In an air gripper made 2,000 times a year, this piece turns a piston's 5 mm of axial travel into the radial travel of three jaws, pushing with up to 754 N and pulling with 686 N, greased, in dry indoor air. Taking the floor of its pocket as datum, the pocket has three arms 12.6 mm wide out to radius 14.8, with the corners between the arms and at their tips rounded to 3.2 mm, and is 12.5 mm high; below it are a 12 mm guide hole with a rod seal and, 14.5 mm down when closed, the floor of the piston's 12 mm locating bore, through which an M5 bolt reaches 8 mm further up. Each jaw has a T-head 8 mm wide and 2.45 mm thick on a neck 3 mm wide and 2.8 mm long, leaning inward going up at 40 degrees to the axis, its inner face at radius 9.0 at datum height when closed, and must be caught as this piece is lowered over it.

Pushing and pulling through a sliding wedge calls for hard faces, so this is C45, turned, milled, hardened and blackened, with the stem ground for its seal.

The head is 7 mm high. With 5 mm of travel it stays 0.5 mm under the top of the pocket. Its arms are 12 mm wide, which leaves 1.85 mm beside each slot where it is 8.3 mm wide. The slots are 2.6 mm high, giving the T-heads 0.15 mm of play, and the lips over them, whose outside is a cone, thin from about 2.3 mm at the throat to 1.8 mm at their roots. Their roots have a 0.5 mm radius, since the pull bends the lips there. A jaw's third of the pull, 229 N, loads its two lips with 229 / sin 40° = 356 N square to the slope; even if all of it bore on the throat's edges, 1.95 mm from the roots, it would bend the 7.1 mm of root in use with about 90 N/mm², which C45 bears easily.

Toward the back of the head, slot and throat flare by 10 degrees a side, so the T-heads find their way in at assembly.

The stem is 11.94 mm in diameter and 14.5 mm long. A 0.9 mm wide relief under the head lets the grinding wheel run out, and the M5 thread is 9.5 mm deep, more than the bolt needs.

The model, in CadQuery:

```python
"""Cam. The back of the head lies on z = 0, with the stem below it and one arm along x."""

import math
import cadquery as cq

EDGE, LEAD_IN = 0.3, 0.5  # broken edges, lead-in chamfers
JAW_COUNT = 3
PITCH_ANGLE = 360 // JAW_COUNT
M5 = (5, 0.8)
DRILL_POINT = 118
MOUTH = 0.4  # a tapped hole's countersink is so much wider than its thread
BORE_FLOOR = 28.5
WALL = 2
BOSS_H = 6
ROD_D, ROD_PLAY = 12, 0.06
BOSS_Z, POCKET_Z = BORE_FLOOR - BOSS_H, BORE_FLOOR + WALL
STROKE = 5
PISTON_H = 14.5
NEST_DEPTH = 5
PILOT_DEPTH = 1.5
PISTON_Z = BOSS_Z - STROKE - (PISTON_H - NEST_DEPTH)
CAM_D, CAM_H, ARM_W, ARM_ROOT_R, ARM_TIP_R = 28, 7, 12, 3.2, 2
STEM_D, STEM_L = ROD_D - ROD_PLAY, POCKET_Z - (PISTON_Z + PISTON_H - NEST_DEPTH - PILOT_DEPTH)
STEM_RELIEF_D, STEM_RELIEF_W, STEM_THREAD, STEM_DRILL = 11.4, 0.9, 9.5, 12
WEDGE_ANGLE = 40
WEDGE_FLOOR, TEE_H, LIP_H = 6.8, 2.6, 2.5
TEE_W = 8.3
THROAT_W = 4.4
HOOK_R = 0.5  # roots of the cam's lips and of the T-head; the T-head's back edges are chamfered as much
FLARE_L, FLARE_ANGLE = 3, 10  # slot and throat widen toward the cam's back, where the jaw enters
WEDGE_LIP, WEDGE_TOP = WEDGE_FLOOR + TEE_H, WEDGE_FLOOR + TEE_H + LIP_H
WEDGE_RATIO = math.tan(math.radians(WEDGE_ANGLE))
CAM_RIM_H = (WEDGE_TOP / math.cos(math.radians(WEDGE_ANGLE)) - CAM_D / 2) / WEDGE_RATIO


def point_length(d):
    return d / 2 / math.tan(math.radians(DRILL_POINT / 2))


def tap_drill(thread):
    return thread[0] - thread[1]


def wedge_plane(z=0):
    """Its z is square to the wedge and its x runs down the slope; z is the height of the cam's back."""
    a = math.radians(WEDGE_ANGLE)
    return cq.Plane(origin=(0, 0, z), xDir=(math.sin(a), 0, -math.cos(a)), normal=(math.cos(a), 0, math.sin(a)))


def wedge_radius(level, z):
    """Where a level of the wedge lies, z above the cam's back."""
    return level / math.cos(math.radians(WEDGE_ANGLE)) - z * WEDGE_RATIO


def wedge_run(level, z):
    """How far down the slope a level of the wedge is z above the cam's back."""
    return level * WEDGE_RATIO - z / math.cos(math.radians(WEDGE_ANGLE))


def flared_flank(width, top, end):
    """One flank of a cam's slot from top to end, down the slope."""
    start = wedge_run(WEDGE_LIP, 0) - FLARE_L
    return [(top, width / 2), (start, width / 2), (end, width / 2 + (end - start) * math.tan(math.radians(FLARE_ANGLE)))]


def both_flanks(flank):
    return [*[(x, -y) for x, y in flank], *reversed(flank)]


def tapped_hole(thread, depth, drilled):
    """A blind tapped hole below z = 0, with its countersink and the drill's point."""
    r, core = thread[0] / 2, tap_drill(thread) / 2
    top = (thread[0] + MOUTH) / 2
    return (
        cq.Workplane("XZ")
        .polyline([(0, 0), (0, -drilled - point_length(2 * core)), (core, -drilled), (core, -depth), (r, -depth), (r, r - top), (top, 0)])
        .close()
        .revolve(360, (0, 0, 0), (0, 1, 0))
    )


def three_arms(radius, width, height, root_r, tip_r):
    """The cam's head before its wedge is cut, with one arm along x."""
    arm = cq.Workplane("XY").box(2 * radius, width, height, centered=(False, True, False))
    arms = arm
    for angle in range(PITCH_ANGLE, 360, PITCH_ANGLE):
        arms = arms.union(arm.rotate((0, 0, 0), (0, 0, 1), angle))
    return (
        arms.intersect(cq.Workplane("XY").circle(radius).extrude(height))
        .edges("|Z")
        .filter(lambda e: math.hypot(e.Center().x, e.Center().y) < width)
        .fillet(root_r)
        .edges("|Z")
        .filter(lambda e: math.hypot(e.Center().x, e.Center().y) > radius - 0.01 and abs(e.Center().y) > 0.01)
        .fillet(tip_r)
    )


def tee_slot(reach):
    """A cam's T-slot with its floor on z = 0 and its flared mouth toward x, rounded under the lips."""
    throat = (
        cq.Workplane("XY")
        .polyline(both_flanks(flared_flank(THROAT_W, -reach, reach)))
        .close()
        .extrude(2 * (TEE_H + LIP_H))
    )
    return (
        cq.Workplane("XY")
        .polyline(both_flanks(flared_flank(TEE_W, -reach, reach)))
        .close()
        .extrude(TEE_H)
        .faces(">Z")
        .edges()
        .filter(lambda e: abs(e.Center().y) > THROAT_W / 2)
        .fillet(HOOK_R)
        .union(throat)
    )


r, stem, relief = CAM_D / 2, STEM_D / 2, STEM_RELIEF_D / 2

# Head: three arms cut from a cone, with a lead-in for the pocket
cam = three_arms(r, ARM_W, CAM_H, ARM_ROOT_R, ARM_TIP_R).faces("<Z").edges().chamfer(EDGE)
cam = cam.cut(
    cq.Workplane("XZ")
    .polyline([(r + WEDGE_RATIO, CAM_RIM_H - 1), (r + WEDGE_RATIO, CAM_H), (wedge_radius(WEDGE_TOP, CAM_H), CAM_H)])
    .close()
    .revolve(360, (0, 0, 0), (0, 1, 0))
)

# A sloping T-slot with a flared mouth in each arm
wedge_floor = cq.Location(wedge_plane()) * cq.Location((0, 0, WEDGE_FLOOR))
slot = cq.Workplane(obj=tee_slot(r).val().moved(wedge_floor))
for angle in range(0, 360, PITCH_ANGLE):
    cam = cam.cut(slot.rotate((0, 0, 0), (0, 0, 1), angle))

# Stem, with a relief for the grinding wheel and the thread for the piston bolt
cam = cam.union(
    cq.Workplane("XZ")
    .polyline([(0, 0), (0, -STEM_L), (stem - EDGE, -STEM_L), (stem, LEAD_IN - STEM_L), (stem, -STEM_RELIEF_W),
               (relief, -STEM_RELIEF_W), (relief, 0)])
    .close()
    .revolve(360, (0, 0, 0), (0, 1, 0))
)
cam = cam.cut(
    tapped_hole(M5, STEM_THREAD, STEM_DRILL)
    .rotate((0, 0, 0), (1, 0, 0), 180)
    .translate((0, 0, -STEM_L))
)

result = cam
```
